In the base of a push-along toy, a front roller is put in from below through a slot in the 1.05 mm floor; this part then slides in from the base's rear seam, shuts the slot and keeps the roller's two stubs in their seats. The floor rises 1° toward the front. Measured from that seam, the slot runs 37.8 mm forward, 8.0 mm wide at its front and 8.7 mm at the seam, and is open above the floor's inner face to 3.1 mm at its front and 4.1 mm at the seam. The roller, 15 mm across and 3.6 mm wide at its hub, has its axis 39 mm ahead and, there, 1.8 mm above that face, with 2.4 mm stubs reaching 3.8 mm to each side. The rear half of the base, in ABS, backs the part at the seam with the edge of a 1.2 mm rib on the slot's middle, and with its lip, 0.5 mm thick, which reaches 0.8 mm forward at floor level. A rearward pull on the roller can reach 67 N; 200,000 are made a year.

A screw or a snap at each roller would cost bench time, so the keeper is simply trapped when the base closes. It is a moulded PP channel that follows the slot's taper and slides home without force. Its upright faces are up to 4 mm high and would drag in the tool if they were plain, so they have 0.5° of draft. The mould parts at the flanges' underside. The draft is taken off the plastic, under 0.04 mm a face, so the fits only gain room.

Two blades pass either side of the roller and end 0.2 mm behind its stubs. At the tips they are 1.7 mm thick at the foot and 1.64 mm at the top; they are 4.4 mm apart at the foot, and 4.0 mm high, so they cover the stubs' centre line. Further back the sides thin to 1.02 mm on average. There the 67 N pull gives 33.5 N on 4.1 mm², or 8 MPa, which PP bears easily.

Behind the roller a 1.05 mm floor fills the slot flush with the base. Flanges 9.4 mm across lie on the inner face, so the keeper can't drop out. An end wall faces the rib of the base's rear half, 0.15 mm clear of it at the foot and, as the part lies at 1° and the draft takes back half of that, 0.12 mm at the top. Underneath, the tail stops 0.9 mm short of the seam, 0.1 mm clear of its lip. The wall can't take the pull alone: 67 N at the middle of its 6.4 mm span gives 67 × 6.4 / 8 = 54 N·mm on 2.85 × 1.01² / 6 = 0.48 mm³, or about 110 MPa. But once the keeper has moved back 0.1 mm, 0.02 mm before the wall touches the rib, its floor lands on the lip, over 8.4 × 0.45 = 3.8 mm². That makes 18 MPa, which PP and ABS both bear, so the 0.1 mm at the lip must not grow. The draft of the face there therefore starts from its upper edge.

The model, in CadQuery:

```python
"""Roller keeper. Its flanges lie on the floor, at z = 0. It shuts the floor's slot, and its blades, toward -y, stand behind the roller's stubs."""

import math
import cadquery as cq


def both(half):
    """An outline from its half at +x."""
    return [*half, *((-x, y) for x, y in reversed(half))]


def slope(angle):
    return math.tan(math.radians(angle))


def widened(points, distance):
    """The counterclockwise outline with every edge moved outward by distance."""
    corners = [cq.Vector(x, y) for x, y in points]
    moved = []
    for a, b, c in zip(corners[-1:] + corners, corners, corners[1:] + corners[:1]):
        into, out = (b - a).normalized(), (c - b).normalized()
        outward = (into + out).cross(cq.Vector(0, 0, 1))
        corner = b + outward * (distance / (1 + into.dot(out)))
        moved.append((corner.x, corner.y))
    return moved


light_wall = 1.05
lip_height = 0.8
play = 0.1
roller_d = 15
roller_ahead = 39
stub_d = 2.4
stub_span = 7.6
roller_room = 0.4
fork_half = stub_span / 2 + 0.2
stub_shift = 2.7
keeper_top, keeper_flange, keeper_blade, keeper_draft = 2.95, 4.7, 1.7, 0.5  # a channel in the floor that shuts the stubs in

# Room for the lip of the base rear; it widens downward, so that the gap at the lip's top stays as it is.
lip_end = -lip_height - play
keeper_rebate = (
    cq.Workplane("YZ")
    .polyline([
        (lip_end - (play + light_wall) * slope(keeper_draft), -light_wall),
        (0, -light_wall),
        (0, play),
        (lip_end, play),
    ])
    .close()
    .extrude(keeper_flange, both=True)
)

tip, floor_end = stub_d / 2 + 1.5 * play - roller_ahead, stub_shift + roller_d / 2 + roller_room - roller_ahead
half, tail = fork_half - play, -1.5 * play
wide, end_wall = half - tip * slope(keeper_draft), tail - light_wall
blade = half - keeper_blade
channel = both([(blade, tip), (blade, tip + 3), (half - light_wall, floor_end), (wide - light_wall, end_wall)])

# The channel is cored from above, and widens upward
channel_height = keeper_top + light_wall
floor = (
    cq.Workplane("XY", origin=(0, floor_end / 2, -light_wall))
    .rect(10, -floor_end)
    .extrude(light_wall, taper=keeper_draft)
)
between_blades = (
    cq.Workplane("XY", origin=(0, 0, -light_wall))
    .polyline(channel)
    .close()
    .workplane(offset=channel_height)
    .polyline(widened(channel, channel_height * slope(keeper_draft)))
    .close()
    .loft(ruled=True)
    .cut(floor)
)

# The mould parts at z = 0, and the outside narrows both ways from there
outside = cq.Workplane("XY").polyline(both([(half, tip), (wide, tail)])).close().wire()
upper = outside.extrude(keeper_top, taper=keeper_draft)
lower = (
    cq.Workplane("XY")
    .polyline(both([(half, tip), (wide, tail)]))
    .close()
    .extrude(light_wall, taper=keeper_draft)
    .mirror("XY")
)
flanges = (
    cq.Workplane("XY", origin=(0, (floor_end + 2 + end_wall) / 2, 0))
    .rect(2 * keeper_flange, end_wall - floor_end - 2)
    .extrude(light_wall, taper=keeper_draft)
)
keeper = upper.union(lower).union(flanges).cut(between_blades).cut(keeper_rebate)

result = keeper
```
